The right-hand longitudinal member of a spraying drone's frame; 3,000 a year. Datum: section centre, y aft, z up.

- Rear cross beam (inner face) and rear arm's hinge fork (outer face) at y 280, front corner plate (outer face) at y −280: M8 bolts in 12 mm sleeves at ±27 along and ±20 up; 8 mm dowels from outside at z ±24.
- Tail beam, y 470: M8 at z ±20, also sleeved.
- Leg sockets below, on the centreline: M6 at y −371, −296, 258, 333.
- Load cells, outer face: M5 at y ±125 ±10, z 24.
- Arm clip, outer face: M5 at y −8 ±19, z ±24.
- Nose deck, inner face: M5 at y −385, −367, z −16.
- M4 cable mounts: below, 7.5 inboard at y −177, −32, 118; 7.5 outboard at −197, −57, 83; 6 outboard at −262. Outer face, z −24: y −98, 82.

Each arm joint brings 570 N upward and 330 N m bending the rail vertically. Wet, with fertiliser.

The loads bend the rail in its upright plane, and nearly every neighbour bolts to a flat face. A tall box, 30 × 80 mm, suits both. It is sawn from a 6061-T6 extrusion, 885 mm long, drilled and tapped in a jig and anodised against fertiliser.

The metal goes where it works. Top and bottom are 7 mm thick, which carries bending and holds the M6 and most of the M4 threads. The sides are only 2.5 mm, but the outer one has two strips 7.5 mm thick and 10 wide at z ±24, where the dowels and M5 threads fall. An extrusion gives these strips for nothing.

Bending is at most 330 + 570 × 0.28 = 490 N m. Through the M5 holes that makes about 28 MPa, so stiffness and threads set the section, not strength.

Sleeved bolts enter through 12.2 mm holes outside and leave through 8.5 mm holes inside, so each sleeve stands on the inner wall.

CAD program (build123d, mm):

```python
"""Right rail."""

import math
from collections import namedtuple
from functools import cache
from build123d import *

X, Y, Z = Vector(1, 0, 0), Vector(0, 1, 0), Vector(0, 0, 1)
BOTH = (1, -1)
FOUR = ((1, 1), (-1, 1), (-1, -1), (1, -1))
PITCH = {2.5: 0.45, 3: 0.5, 4: 0.7, 5: 0.8, 6: 1.0, 8: 1.25, 10: 1.5}  # ISO 261 coarse threads
Bore = namedtuple("Bore", "at along d depth kind", defaults=[""])
RAIL_X, RAIL_Z, RAIL_W, RAIL_H = 175, 544, 30, 80
RAIL_FRONT, RAIL_REAR = -400, 485
RAIL_WEB, RAIL_FLANGE, STRIP_T, STRIP_Z = 2.5, 7, 7.5, 24  # the extrusions are thickened in strips for their screws
RAIL_OUT = RAIL_X + RAIL_W / 2
RAIL_LOW = RAIL_Z - RAIL_H / 2
BEAM_Y = 280
PORTS = [(27 * a, 20 * b) for a, b in FOUR]
TAIL_Y = 470
TAIL_PORT = 20
DOWEL_D = 8
DOWELS = [(0, STRIP_Z), (0, -STRIP_Z)]
SLEEVE_D = 12
CELL_Y = 125
CELL_SCREWS = [(10, STRIP_Z), (-10, STRIP_Z)]
HOLDER_Y = -8
HOLDER_SCREWS = [(-STRIP_Z, 19), (STRIP_Z, -19)]
TIE_SCREW = 12
TRUNK_TIES, REAR_ARM_TIES, FRONT_ARM_TIE, HOSE_TIES = (167.5, (-165, -20, 130)), (182.5, (-185, -45, 95)), (169, -262), (RAIL_Z - STRIP_Z, (-110, 70))  # x (z for the hose) and y
SKID_D = 28
SKID_X = 260
SPLAY = 8.7
RAKE = 16
SKID_FOOT = [(-468, 0), (-310, 0), (-192, 87), (178, 87), (294, 0), (430, 0)]
LEG_RISE = (RAIL_LOW - SKID_D / 2) / math.cos(math.radians(SPLAY))
LEG_SCREWS = (-45, 30)


def front_view(y=0):
    """Sketch x and z; the normal is -y."""
    return Plane.XZ.offset(-y)


def facing(at, along):
    """A plane whose normal is along; its x is the piece's x where it can be."""
    along = Vector(along).normalized()
    return Plane(at, x_dir=Y if abs(along.X) > 0.999 else X - along * along.X, z_dir=along)


def point(frame, x=0, y=0, z=0):
    return (frame * Pos(x, y, z)).position


def way(frame, direction):
    return point(frame, *direction) - frame.position


def outline(corners, plane=Plane.XY):
    """A polygon; a third number rounds that corner."""
    spots = [Vector(*p[:2]) for p in corners]
    if sum(a.cross(b).Z for a, b in zip(spots, spots[1:] + spots[:1])) < 0:
        return outline(corners[::-1], plane)
    bends = []
    for i, (spot, corner) in enumerate(zip(spots, corners)):
        back, ahead = (spots[i - 1] - spot).normalized(), (spots[(i + 1) % len(spots)] - spot).normalized()
        if len(corner) > 2:
            half, radius = math.radians(back.get_angle(ahead)) / 2, corner[2]
            bends.append([spot + back * (radius / math.tan(half)), spot + (back + ahead).normalized() * (radius / math.sin(half) - radius), spot + ahead * (radius / math.tan(half))])
        else:
            bends.append([spot])
    edges = []
    for last, bend in zip(bends, bends[1:] + bends[:1]):
        edges += [Edge.make_line(last[-1], bend[0]), *([Edge.make_three_point_arc(*bend)] if len(bend) > 1 else [])]
    return plane.location * Face(Wire(edges))


def tap_drill(d):
    return round(d - PITCH[d] + 0.001, 2 if d < 3 else 1)


def drill(bores):
    """Cuts the holes; blind threads end in a 118 degree point, three pitches further in."""
    cutters = []
    for bore in bores:
        plane, end = facing(bore.at, bore.along), [(0, bore.depth)]
        if "blind" in bore.kind:
            core, depth = tap_drill(bore.d) / 2, bore.depth + 3 * PITCH[bore.d]
            end = [(core, bore.depth), (core, depth), (0, depth + 0.6 * core)]
        section = outline([(0, -0.5), (bore.d / 2, -0.5), (bore.d / 2, bore.depth), *end], Plane(plane.origin, plane.x_dir, -plane.y_dir))
        cutters.append(Solid.revolve(section, 360, Axis(plane.origin, plane.z_dir)))
    if cutters:
        add(cutters, mode=Mode.SUBTRACT)


def skid_place(side):
    """The skid is flat: its x runs aft and its y up the legs."""
    up = Z.rotate(Axis.Y, -side * SPLAY)
    return Plane((side * SKID_X, 0, SKID_D / 2), Y, Y.cross(up)).location


def leg_spot(end, rise):
    return SKID_FOOT[0 if end < 0 else -1][0] - end * rise * math.tan(math.radians(RAKE)), rise


def leg_place(side, end):
    """Where a leg's axis meets the rail; z runs down the leg and x outward."""
    skid = skid_place(side)
    top = point(skid, *leg_spot(end, LEG_RISE))
    return Plane(top, way(skid, Z) * side, point(skid, *leg_spot(end, 0)) - top).location


TIE_PLACES = [*[Pos(x, y, RAIL_LOW) * Rot(180, 0, 0) for x, ys in (TRUNK_TIES, REAR_ARM_TIES) for y in ys], Plane((*FRONT_ARM_TIE, RAIL_LOW), Y, -Z).location,
              *[Pos(RAIL_OUT, y, HOSE_TIES[0]) * Rot(0, 90, 0) for y in HOSE_TIES[1]]]
RAIL_BOLTS = [(end * BEAM_Y + y, z) for end in BOTH for y, z in PORTS] + [(TAIL_Y, s * TAIL_PORT) for s in BOTH]
RAIL_HOLES = [
    *[Bore((RAIL_W / 2, y, z), -X, SLEEVE_D + 0.2, STRIP_T + 1) for y, z in RAIL_BOLTS],
    *[Bore((-RAIL_W / 2, y, z), X, 8.5, RAIL_WEB + 1) for y, z in RAIL_BOLTS],
    *[Bore((RAIL_W / 2, end * BEAM_Y + y, z), -X, DOWEL_D, STRIP_T + 1, "ream") for end in BOTH for y, z in DOWELS],
    *[Bore((0, leg_place(1, end).position.Y - end * y, -RAIL_H / 2), Z, 6, RAIL_FLANGE + 1, "tap") for end in BOTH for y in LEG_SCREWS],
    *[Bore((RAIL_W / 2, end * CELL_Y + y, z), -X, 5, STRIP_T + 1, "tap") for end in BOTH for y, z in CELL_SCREWS],
    *[Bore(point(place, 0, TIE_SCREW) - Vector(RAIL_X, 0, RAIL_Z), way(place, -Z), 4, STRIP_T if place.position.Z > RAIL_LOW + 1 else RAIL_FLANGE, "tap") for place in TIE_PLACES],
    *[Bore((RAIL_W / 2, HOLDER_Y + s * y, z), -X, 5, STRIP_T + 1, "tap") for z, y in HOLDER_SCREWS for s in BOTH],
]
DECK_SCREWS = [(-385, 528), (-367, 528)]
RAIL_HOLES += [Bore((-RAIL_W / 2, y, z - RAIL_Z), X, 5.5, RAIL_WEB + 1) for y, z in DECK_SCREWS]


def rail_bore():
    web, strip, top = RAIL_W / 2 - RAIL_WEB, RAIL_W / 2 - STRIP_T, RAIL_H / 2 - RAIL_FLANGE
    upper = [(web, STRIP_Z - 5, 1), (strip, STRIP_Z - 5, 1), (strip, STRIP_Z + 5, 1), (web, STRIP_Z + 5, 1), (web, top, 1.5), (-web, top, 1.5)]
    return [*upper, *[(x, -z, r) for x, z, r in reversed(upper)]]


@cache
def make_left_rail(drilled=True):
    with BuildPart() as rail:
        with BuildSketch(front_view(RAIL_REAR)):
            RectangleRounded(RAIL_W, RAIL_H, 2)
            add(outline(rail_bore()), mode=Mode.SUBTRACT)
        extrude(amount=RAIL_REAR - RAIL_FRONT)
        drill(RAIL_HOLES * drilled)
    return rail.part


drilled = True
part = make_left_rail(drilled)
plane = Plane.YZ

with BuildPart() as other:
    add(part)
    mirror(about=plane, mode=Mode.REPLACE)

result = other.part
```
